An M8 cap screw, head 13 mm across, clamps a rail pad to a hollow beam from inside. The beam's wall is 6 mm thick and its hole is 14 mm, because the pad is shifted by up to 3 mm any way before the screw is tightened. The head would fall through. We need a piece that carries the head across the hole wherever the screw ends up.

It has to be passed in through a 25 mm hole in the opposite wall, on the same axis, with 48 mm between the walls. Clamp force is about 10 kN. Dry, indoors, never moved after assembly. 480 a year.

The outside diameter is squeezed from two sides. It must pass a 25 mm hole, and it must still cover a 14 mm hole when it sits 3 mm off centre. At 24 mm it passes with 0.5 mm all round and overlaps the wall by 12 − 7 − 3 = 2 mm at the worst place, or 1.5 mm with the play of its bore.

The bore is 9 mm, the normal clearance for M8. The head then bears on 69 mm², which gives 145 MPa at 10 kN, within the yield of S235.

I make it 4 mm thick because it spans open space under the head. Shear round the head is 10,000 / (π × 13 × 4) = 61 MPa.

It is a flat ring, so it is laser-cut, tumbled and zinc-plated.

The model, in OpenSCAD:

```openscad
// Pad washer.

$fn = 96;

CLEARANCE = 9;  // M8, ISO 273
PAD_WASHER_D = 24;
PAD_WASHER_T = 4;
eps = 0.01;

module rod(d, start, end) {
    translate([0, 0, start])
        cylinder(d = d, h = end - start);
}

difference() {
    rod(PAD_WASHER_D, 0, PAD_WASHER_T);
    rod(CLEARANCE, -eps, PAD_WASHER_T + eps);
}
```
